Rain and grit must stay out of a bicycle freewheel, whose pawls and needle bearing lie just behind the gap between a driver and the sleeve round it. The driver has a groove of 15.6 mm radius and 2.4 mm width, between a body of 16 mm radius and a flange; the sleeve's smooth mouth, 18.2 mm in radius, covers the groove's first 1.4 mm from the body side. The two turn against each other only in coasting, the driver must slide in and out by hand, and 100,000 seals a year are needed.

With little speed and no pressure, a single soft lip is enough, and it should drag little. The ring is NBR, compression moulded, with the mould parted behind the lip so that it comes out freely.

Its bore radius is 15.2 mm, so that it sits stretched in the 15.6 mm groove and doesn't turn there. A moulded bore of this size can scatter by about 0.3 mm either way on the diameter. At 15.5 mm radius the stretch would be only 0.2 mm on the diameter, and some rings would sit loose; at 15.2 mm even the widest bore is stretched by 0.5 mm. To get in, the ring stretches over the 16 mm body by about 5%. The ring fills the groove's 2.4 mm width against the flange.

The lip is drawn at 18.1 mm radius, and the ring's stretch in the groove carries it to about 18.5 mm, 0.3 mm more than the sleeve's mouth. It is 0.3 mm thick at its edge. It touches 0.7 to 1.0 mm from the groove's body side, within the smooth mouth. Its front is a cone facing the sleeve, which leads it in when the driver is pushed home.

CAD program (FreeCAD, mm):

```python
"""Freewheel seal. Stretched into the driver's groove. Its lip wipes the mouth of the input sleeve.

z runs along the axle from the middle of the hub: the groove's body side is at 42.6, the flange at 45.
"""

import FreeCAD as App
import Part
from FreeCAD import Vector

SLEEVE_MOUTH_R = 18.2
WIPER_Z, WIPER_SEAT_R, WIPER_R, WIPER_LIP_Z = 42.6, 15.6, 16.7, 43.3  # the freewheel's seal
DRIVER_FLANGE_Z = 45

bore, lip = WIPER_SEAT_R - 0.4, SLEEVE_MOUTH_R - 0.1  # as moulded; the stretch in the groove carries the lip to about 18.5

profile = Part.makePolygon([
    Vector(bore, 0, WIPER_Z),
    Vector(WIPER_R, 0, WIPER_Z),
    Vector(lip, 0, WIPER_LIP_Z),
    Vector(lip, 0, WIPER_LIP_Z + 0.3),
    Vector(WIPER_R, 0, WIPER_LIP_Z + 0.3),
    Vector(WIPER_R, 0, DRIVER_FLANGE_Z),
    Vector(bore, 0, DRIVER_FLANGE_Z),
    Vector(bore, 0, WIPER_Z),
])

result = Part.Face(profile).revolve(Vector(0, 0, 0), Vector(0, 0, 1), 360)
Part.show(result)
```
